Datum: optical axis and this plate's upper face (Z 0), mm.
- Job: guide and drive a table in Y, 200 µm or more against 10 N, without friction; stops act at ±0.2.
- Table, underside Z 0.4, moves: M2 screws at (0, -34), (30.5, -34), (32, 11), (-31, 23), (-31, -12); 2 mm dowels at (34, -32.5), (34, -22.5); 2.4 mm hole, 3.2 deep, for the stop pin at (22.5, -7.5).
- Ring below, meeting at Z -9: M2.5 screws reaching 7 up at (±17.5, ±17.5); 2 mm pins at (22.5, -7.5), (-7.5, 22.5). Its frame's face: Z -10.
- Fixed: 42 mm sleeve on the axis; 15 mm corner block at -X-Y; M3 heads passing at (-10, 33), (33, -10).
- Actuator: stack 5 x 5 x 36, 43 µm, with 2 mm cap; M3 x 0.35 ball screw, set from outside; up to 240 N.
- Return: 25 N spring, 4 x 8.4; M6 x 5 set screw.
- Gauge: 11.5 x 5 foil. Leads need a way; those of the X stack below arch up to Z -7.9 between (16, 25.7) and (20.5, 25).
- Close the 75 mm outline's +X and -Y sides down to a floor at Z -18.4. Walls at -X and +Y: 36.2 from axis.
- 300 yearly.

Nothing may slide, so frame, ring, guides and amplifier are one piece of 7075. It is milled from stress-relieved plate and then wire-cut.

- The plate is 8 mm thick. Four leaves, 13 x 0.3 mm, let the frame move in Y only. At 0.2 mm they see 3 x 71,700 x 0.3 x 0.2/13² = 76 MPa.
- The stack spreads two yokes. Arms rising 2 mm over 13 and 19.5 mm turn that into 7.8 times the stroke, less what the metal gives. Their hinges are 0.3 mm thick; 240 N over two of them is 50 MPa.
- The corner block limits the short side: only 1 mm of frame remains beyond that yoke's slot.
- The spring's 5 mm bore lies opposite the bridge, with a 4.1 mm seat in the ring.
- Pads of 0.4 mm at the frame screws and 1 mm at the ring screws keep everything else clear.
- A 1.3 mm skirt closes the two open sides.
- Leads lie in channels 1.5 mm deep.

The model, in CadQuery:

```python
"""Y flexure."""

import cadquery as cq
from math import atan2, degrees, dist

SIDE, HEIGHT, CORNER = 75, 30, 3
HALF = SIDE / 2
PLATE = 5.6  # the base's floor and the top plate
AIR = 0.4  # above and below the bright layer
GAP = 0.5  # sideways, between parts that move
LAYER = HEIGHT - 2 * (PLATE + AIR)
BLOCK = 15
BLOCK_R = 8  # inner corner
BACK_MOUNT, SIDE_MOUNT = (-10, 33), (33, -10)
DOWELS = [(34, -32.5), (34, -22.5)]
PIN_HOLE_D = 2.02  # reamed for ISO 8734 pins: a slip fit, with room for retaining compound
SLEEVE_SEAT_D = 42
THREAD = 2.5
SMALL_CLEAR = 2.4
FLEX_T, SKIRT, SKIRT_CORNER, SKIRT_R = 8, 1.3, 2.5, 3.5
BETWEEN = LAYER - 2 * FLEX_T
WALL = HALF - SKIRT
INSET = WALL - GAP  # the two sides that lie behind the other plate's skirt
FRAME_SCREWS = [(0, -34), (30.5, -34), (32, 11), (-31, 23), (-31, -12)]
PAD_D = 4.6  # round each frame screw and carriage screw
FRAME_HEAD_D, FRAME_HEAD_SUNK = 4, 1.5  # the screws enter 3.1 and stay in full thread
CARRIAGE_PITCH = 35
CARRIAGE_SCREWS = [(i * CARRIAGE_PITCH / 2, j * CARRIAGE_PITCH / 2) for i in (-1, 1) for j in (-1, 1)]
CARRIAGE_PAD_H = BETWEEN / 2
CARRIAGE_BORE, CARRIAGE_R, CARRIAGE_X, CARRIAGE_FRONT, CARRIAGE_BACK = SLEEVE_SEAT_D + 2 * GAP, 26, 20, -22, 21
PASSAGE_D = 6.2  # lets a mounting screw through
TAB_X = 29.5
CHANNEL_W, RELIEF_W, CHANNEL_DEPTH, WINDOW_Y = 2.5, 3, 1.5, 20.5
STACK_CHANNEL = [(26, -14.5), (31.8, 5.7)]
GAUGE_CHANNEL = [(TAB_X, WINDOW_Y), (31, 27.5)]
RELIEF = [(16, 25.7), (22, 24.5)]  # the X stack's leads cross a second leaf, under a relief in the upper frame
STACK_L = 36
STACK_Y = -28.5
SEAT_X, SEAT_W, LIP = -16, 5.4, 0.8  # one end is bonded between two lips, on a packing that holds it at mid height
CAP_T = 2
CAP_X = SEAT_X + STACK_L
ZERO_D = 3
ZERO_ACCESS_D = 3.6
SEAT_YOKE_T, SCREW_YOKE_X, SCREW_YOKE_T = 4.5, CAP_X + CAP_T + GAP, 5
ZERO_ACCESS_L = HALF - SCREW_YOKE_X - SCREW_YOKE_T - GAP / 2
WAIST, ARM_ROOT, ARM_RISE = 3.1, (3, 3.7), 2
ARM_T, HINGE_T, HINGE_L = 1.5, 0.3, 1.2
LEAF_T, LEAF_L, LEAF_Y = 0.3, 13, 18
ROOT_R = 0.15
START_D = 1.2
START_HOLES = [(0, STACK_Y), (13, 22.8), *[(i * x, y) for i in (-1, 1) for x, y in [(CARRIAGE_R + GAP / 2, 0), (CARRIAGE_X + GAP / 2, -20.5)]]]
SPRING_D = 4
SPRING_WIRE = 0.7
SPRING_FITTED = 8.4
SPRING_SEAT_D = 4.1
SET_D, SET_L, SET_CORE, SET_THREAD, SET_TIP, SET_CONE = 6, 5, 5, 5.3, 1.5, 1.3
SET_ENTERS = SET_CONE * (SPRING_D - 2 * SPRING_WIRE - SET_TIP) / (SET_D - SET_TIP)
SPRING_Y = INSET - SET_L + SET_ENTERS - SPRING_FITTED
STOP_PIN = (22.5, -7.5)
RING_PINS = [STOP_PIN, STOP_PIN[::-1]]
BUFFERS = [(-28, 32), (23.5, 33)]
BUFFER_D = 3
BUFFER_GAP = 0.1


def outline():
    return cq.Workplane().rect(SIDE, SIDE).extrude(-LAYER).edges("|Z").chamfer(CORNER)


def corner_block(grow=0):
    return (
        cq.Workplane()
        .center(-HALF, -HALF)
        .rect(2 * (BLOCK + grow), 2 * (BLOCK + grow))
        .extrude(-LAYER)
        .edges("|Z")
        .fillet(BLOCK_R + grow)
    )


def flexure_outline():
    return (
        cq.Workplane()
        .center(HALF - INSET, INSET - HALF)
        .rect(SIDE, SIDE)
        .extrude(-LAYER)
        .edges("|Z and <X")
        .chamfer(CORNER)
        .intersect(outline())
        .cut(corner_block(GAP))
    )


def skirt_room():
    """The room inside the skirt, below the plate."""
    return (
        cq.Workplane(origin=(0, 0, -FLEX_T))
        .polyline([(WALL, HALF), (WALL, SKIRT_CORNER - WALL), (WALL - SKIRT_CORNER, -WALL), (-HALF, -WALL), (-HALF, HALF)])
        .close()
        .extrude(-LAYER)
        .edges("|Z")
        .edges(">(1,-1,0)")
        .fillet(SKIRT_R)
    )


def bridge_end(yoke_x, yoke_t):
    """The room round one yoke and its two arms."""
    (x0, y0), (x1, y1) = ARM_ROOT, (yoke_x, ARM_ROOT[1] + ARM_RISE)
    length, room, end = dist((x0, y0), (x1, y1)), ARM_T / 2 + GAP, yoke_x + yoke_t + GAP
    arm = (
        cq.Workplane()
        .rect(length + ARM_T, HINGE_T)
        .extrude(-LAYER)
        .union(cq.Workplane().rect(length - 2 * HINGE_L, ARM_T).extrude(-LAYER))
        .rotate((0, 0, 0), (0, 0, 1), degrees(atan2(y1 - y0, x1 - x0)))
        .translate(((x0 + x1) / 2, (y0 + y1) / 2, 0))
    )
    yoke = cq.Workplane().center(yoke_x + yoke_t / 2, 0).rect(yoke_t, 2 * y1 + ARM_T).extrude(-LAYER)
    return (
        cq.Workplane()
        .polyline([(0, 0), (end, 0), (end, y1 + room), (x1, y1 + room), (x0, y0 + room), (x0, WAIST), (0, WAIST)])
        .close()
        .extrude(-LAYER)
        .cut(arm)
        .cut(yoke)
        .mirror("XZ", union=True)
    )


def bridge_cut():
    """The room round the stack. The stack spreads two yokes, and their four arms push frame and carriage apart."""
    lips = cq.Workplane().center(SEAT_X, 0).rarray(1, SEAT_W + LIP, 1, 2).rect(2 * LIP, LIP).extrude(-LAYER)
    return (
        bridge_end(SCREW_YOKE_X, SCREW_YOKE_T)
        .union(bridge_end(-SEAT_X, SEAT_YOKE_T).rotate((0, 0, 0), (0, 0, 1), 180))
        .cut(lips)
    )


def carriage(grow):
    """The carriage with its four guide leaves."""
    length = CARRIAGE_BACK + grow - STACK_Y
    return (
        cq.Workplane()
        .circle(CARRIAGE_R + grow)
        .extrude(-LAYER)
        .rotate((0, 0, 0), (0, 0, 1), 45)
        .union(cq.Workplane().center(0, STACK_Y + length / 2).rect(2 * (CARRIAGE_X + grow), length).extrude(-LAYER))
        .union(cq.Workplane().rarray(1, 2 * LEAF_Y, 1, 2).rect(2 * (CARRIAGE_X + LEAF_L), LEAF_T + 2 * grow).extrude(-LAYER))
    )


def wire_cut():
    """The slots that leave the carriage hanging in the frame on four guide leaves and the bridge."""
    front = cq.Workplane().center(0, CARRIAGE_FRONT - HALF).rect(SIDE, SIDE).extrude(-LAYER)
    # window for the gauge
    leaf_top = LEAF_Y + LEAF_T / 2
    window_w = CARRIAGE_BACK + GAP - leaf_top
    window = (
        cq.Workplane()
        .center(CARRIAGE_X + LEAF_L / 2, leaf_top + window_w / 2)
        .rect(LEAF_L, window_w)
        .extrude(-LAYER)
    )
    slots = (
        carriage(GAP)
        .cut(carriage(0))
        .cut(front)
        .union(bridge_cut().translate((0, STACK_Y, 0)))
        .union(window)
    )
    rounded = [wire.fillet2D(ROOT_R, wire.Vertices()) for wire in slots.faces(">Z").wires().vals()]
    return cq.Workplane().newObject(rounded).toPending().extrude(LAYER, both=True)


def passage():
    """The way for the back mounting screw, open to the back."""
    x, y = BACK_MOUNT
    return (
        cq.Workplane()
        .center(x, y)
        .circle(PASSAGE_D / 2)
        .extrude(LAYER, both=True)
        .union(cq.Workplane().center(x, y + PASSAGE_D / 2).rect(PASSAGE_D, PASSAGE_D).extrude(LAYER, both=True))
    )


plate = flexure_outline().cut(skirt_room())
for z, places, d, height in [(0, FRAME_SCREWS, PAD_D, AIR), (-FLEX_T, CARRIAGE_SCREWS, PAD_D, -CARRIAGE_PAD_H),
                             (-FLEX_T, BUFFERS, BUFFER_D, BUFFER_GAP - BETWEEN)]:
    plate = plate.union(cq.Workplane(origin=(0, 0, z)).pushPoints(places).circle(d / 2).extrude(height))

for places, d in [([(0, 0)], CARRIAGE_BORE), (FRAME_SCREWS, SMALL_CLEAR), (CARRIAGE_SCREWS, THREAD),
                  (DOWELS + RING_PINS, PIN_HOLE_D), ([SIDE_MOUNT], PASSAGE_D), (START_HOLES, START_D)]:
    plate = plate.cut(cq.Workplane().pushPoints(places).circle(d / 2).extrude(LAYER, both=True))

plate = plate.cut(
    cq.Workplane(origin=(0, 0, -FLEX_T)).pushPoints(FRAME_SCREWS).circle(FRAME_HEAD_D / 2).extrude(FRAME_HEAD_SUNK)
)

for width, (a, b) in [(CHANNEL_W, STACK_CHANNEL), (CHANNEL_W, GAUGE_CHANNEL), (RELIEF_W, RELIEF)]:
    plate = plate.cut(
        cq.Workplane(origin=((a[0] + b[0]) / 2, (a[1] + b[1]) / 2, -FLEX_T))
        .slot2D(dist(a, b) + width, width, degrees(atan2(b[1] - a[1], b[0] - a[0])))
        .extrude(CHANNEL_DEPTH)
    )

# bore of the preload spring, opposite the bridge
for d, depth in [(SET_CORE, INSET - SPRING_Y - SPRING_WIRE), (SPRING_SEAT_D, INSET - SPRING_Y)]:
    plate = plate.copyWorkplane(cq.Workplane("ZX", origin=(0, INSET, -FLEX_T / 2))).cboreHole(d, SET_D, SET_THREAD, depth)

# thread of the zero screw, and the way to it through the frame
plate = plate.copyWorkplane(cq.Workplane("YZ", origin=(HALF, STACK_Y, -FLEX_T / 2))).cboreHole(
    ZERO_D, ZERO_ACCESS_D, ZERO_ACCESS_L, HALF - CAP_X
)

plate = plate.cut(wire_cut()).cut(passage())

result = plate
```
